Each lift boom of our drone hangs under a wing on two screws, 130 mm apart, that the operator does up with bare fingers before every flight. This is the front one, needed 200 times a year. It goes in from above through a metal bush of 5.5 mm bore and 8 mm outside diameter, whose top is at z 244 above the ground. It then enters an M5 threaded insert, 8 mm long, in the boom; the insert's top is at z 210.5, with 1 mm of free hole below it.

The worst pull in flight comes when the rear rotor, 278 mm behind the rear screw, gives its full 54 N and the front rotor none. The boom then tips about the rear seats and pulls on the front screw with 54 x 278 / 130 = 115 N. Expect rain, dust and hundreds of uses.

From the bush's top to the insert is 33.5 mm. A shank of 41 mm therefore puts 7.5 mm of thread into the 8 mm insert and can't bottom.

An M5 thread has a stress area of 14.2 mm², so the 115 N pull means only 8 MPa. What matters is that the joint stays shut. Fingers manage perhaps 0.3 N m on a small knurled head, and with a friction factor of 0.2 that clamps with 0.3 / (0.2 x 0.005) = 300 N, well above the pull. The rotors' vibration can still back out a screw that is only finger-tight, so the thread gets a locking compound that can be used again. It may drag by 0.1 N m at most: the other 0.2 N m then clamps with 200 N, still above the pull. Once the screw runs in freely, the compound must be renewed before the next flight.

The head is 11 mm across and 10 mm tall, which gives thumb and finger room and covers the 8 mm bush all round. Its side has a straight knurl of 0.8 mm pitch, 43 V grooves 0.3 mm deep, because a smooth side slips in the rain: a pinch of 50 N with a friction factor of 0.2 turns it with 50 x 0.2 x 0.011 = 0.11 N m, which clamps with only 110 N, less than the pull, even before the compound's drag. In the grooves the skin pushes on flanks at 45 degrees, where a factor of 0.2 holds like (1 + 0.2) / (1 - 0.2) = 1.5. If only a third of the pinch bears there, the whole holds like 0.63, and wet fingers turn the head with 50 x 0.63 x 0.011 = 0.35 N m, which covers the 0.3 N m above. Its top edge is chamfered 0.8 mm for the skin's sake, and the shank's tip 0.5 mm so that it finds the thread. Stainless 303 turns cleanly from bar and doesn't rust in wet fields, and a lathe makes 200 a year without special tools.

CAD program (CadQuery, mm):

```python
"""Front boom screw. z = 0 is the underside of the head, which lies on the bush at z 244 above the ground; the shank points down."""

import cadquery as cq

BOOM_SCREWS = [(428, 210.5, 244), (558, 216, 235.5)]
BOOM_THREAD = 5
THUMB_D = 11
THUMB_HEIGHT = 10
THUMB_GRIP = 7.5
KNURL_TEETH, KNURL_DEPTH = 43, 0.3  # straight, 0.8 apart round the head, for wet fingers


def turned(*profile):
    """A round piece from its half section (radius, z)."""
    return cq.Workplane("XZ").polyline(profile).close().revolve(360, (0, 0, 0), (0, 1, 0))


number = 0

length, r, shank = BOOM_SCREWS[number][2] - BOOM_SCREWS[number][1] + THUMB_GRIP, THUMB_D / 2, BOOM_THREAD / 2

screw = turned((0, -length), (shank - 0.5, -length), (shank, 0.5 - length), (shank, 0), (r, 0), (r, THUMB_HEIGHT - 0.8), (r - 0.8, THUMB_HEIGHT), (0, THUMB_HEIGHT))

knurl = (
    cq.Workplane("XY")
    .polarArray(r, 180 / KNURL_TEETH, 360, KNURL_TEETH)
    .polygon(4, 2 * KNURL_DEPTH)  # its inner corner cuts a V of 90 degrees
    .extrude(THUMB_HEIGHT)
)

result = screw.cut(knurl)
```
